The fixed gear of a small planetary stage is also the wall of its case. Datum: front plate's rear face, z = 0; the motor plate's face is at z = 16.5.
- Each plate centres in it with a Ø30.97 pilot, 4 mm long in front and 1.2 mm at the rear.
- Carrier disc: Ø27, z = 4.5 to 8.5.
- Three planets: 27 teeth, module 0.4, 20°, on a 9 mm radius, between z = 8.5 and 14.8. Total ratio 5:1 with an 18-tooth sun.
- Washer: Ø30.6 × 0.3, behind the planets.
- Four M2.5 screws pass through at radius 18.3 (0°, 90°, 180°, 270°).
- One Ø2.5 × 8 dowel enters each plate by 2.5 mm, at the same radius, 105°.
- The housing leaves Ø43.6.

A stall puts 30 N on a tooth and 1.28 N·m on the ring. Greased for life; 2,000 a year.

With planets of 27 teeth and a sun of 18, the ring needs 18 + 2 × 27 = 72 teeth. I turn it from toughened 42CrMo4, drill it, broach the teeth and blacken it. At 30 N a tooth, no further hardening is needed.

The broach must run out at both ends. The tooth roots lie at Ø29.8, so the bores in front and behind are 31 mm. The same bores centre both plates and give room to carrier and washer. The toothed band is 6.3 mm wide, and its rear shoulder at z = 14.8 seats the washer.

The outside is Ø42.3. Screw holes of 2.7 mm then have about 1.5 mm of metal on either side.

One through hole of 2.48 mm takes both dowels, pressed in from opposite ends. The broach is set from this hole. At a stall the front dowel holds the ring's 1.28 N·m and also the motor's reaction, 1.28 × 18 / 72 = 0.32 N·m, which comes through the ring: together only 1.6 N·m / 18.3 mm = 87 N.

CAD program (build123d, mm):

```python
"""Ring gear."""

from math import acos, cos, degrees, dist, pi, radians, sin, tan
from build123d import *

LEAD, BREAK = 0.3, 0.2  # lead-in chamfer, edge break
TIGHT = 0.02
PLATE_T = 10.5
CARRIER_AT = 15
CARRIER_T = 4
MODULE, PRESSURE_ANGLE, BACKLASH = 0.4, 20, 0.03
RING_TEETH = 72
PLANET_W = 6
END_PLAY = 0.3
TEETH_AT = CARRIER_AT + CARRIER_T
WASHER_AT = TEETH_AT + PLANET_W + END_PLAY
RING_D, RING_L, RING_TIP_D, CASE_PILOT = 42.3, 16.5, 28.1, 31
CASE_R = 18.3
CASE_CLEAR = 2.7
DOWEL_D = 2.5
DOWEL_ANGLE = 105
UP = (Align.CENTER, Align.CENTER, Align.MIN)
CUT = Mode.SUBTRACT


def polar(r, angle):
    return r * cos(radians(angle)), r * sin(radians(angle))


def ring_of(r, count, start=0):
    return [polar(r, start + k * 360 / count) for k in range(count)]


CASE_HOLES = ring_of(CASE_R, 4)
DOWEL = polar(CASE_R, DOWEL_ANGLE)


def profile(*corners):
    """The half section of a round piece as (radius, z), from its corners (diameter, z) or (diameter, z, chamfer)."""
    spots, points = [(c[0] / 2, c[1]) for c in corners], []
    for k, (corner, here) in enumerate(zip(corners, spots)):
        if len(corner) == 2:
            points.append(here)
        else:
            for there in (spots[k - 1], spots[(k + 1) % len(spots)]):
                points.append(tuple(a + (b - a) * corner[2] / dist(here, there) for a, b in zip(here, there)))
    return points


RING_SECTION = profile(
    (RING_D, 0, LEAD), (RING_D, RING_L, LEAD), (CASE_PILOT, RING_L, LEAD), (CASE_PILOT, WASHER_AT - PLATE_T), (RING_TIP_D, WASHER_AT - PLATE_T, BREAK),
    (RING_TIP_D, TEETH_AT - PLATE_T, BREAK), (CASE_PILOT, TEETH_AT - PLATE_T), (CASE_PILOT, 0, LEAD))


def half(points):
    with BuildSketch(Plane.XZ) as sketch:
        with BuildLine():
            Polyline(*points, close=True)
        make_face()
    return sketch.sketch


def flank(teeth, inner, outer, thinner):
    """An involute flank as (radius, angle from the tooth's middle), from the root outward."""
    pitch, alpha = MODULE * teeth / 2, radians(PRESSURE_ANGLE)
    base = pitch * cos(alpha)
    start, middle = max(inner, base), (pi * MODULE / 2 - thinner) / (2 * pitch) + tan(alpha) - alpha
    radii = [start + (outer - start) * share for share in (0, 0.2, 0.55, 1)]
    return [(r, degrees(middle - tan(acos(base / r)) + acos(base / r))) for r in radii]


def toothed(teeth, inner, outer, thinner):
    """The outline of a spur gear with a tooth on +x, or of the hole in an internal one."""
    side, step = flank(teeth, inner, outer, thinner), 360 / teeth
    foot, tip = side[0][1], side[-1][1]
    with BuildLine() as tooth:
        for hand in (-1, 1):
            Spline(*[polar(r, hand * angle) for r, angle in side])
            if side[0][0] > inner:
                Line(polar(inner, hand * foot), polar(side[0][0], hand * foot))
        CenterArc((0, 0), outer, -tip, 2 * tip)
        CenterArc((0, 0), inner, foot, step - 2 * foot)
    with BuildSketch() as sketch:
        make_face([edge.rotate(Axis.Z, k * step) for k in range(teeth) for edge in tooth.edges()])
    return sketch.sketch


RING_GAPS = (RING_TEETH, MODULE * (RING_TEETH / 2 - 1), MODULE * (RING_TEETH / 2 + 1.25), -BACKLASH)

with BuildPart() as ring:
    revolve(half(RING_SECTION), Axis.Z)
    extrude(toothed(*RING_GAPS), RING_L, dir=(0, 0, 1), mode=CUT)
    with Locations(*CASE_HOLES):
        Cylinder(CASE_CLEAR / 2, RING_L, align=UP, mode=CUT)
    with Locations(DOWEL):
        Cylinder((DOWEL_D - TIGHT) / 2, RING_L, align=UP, mode=CUT)

result = ring.part
```
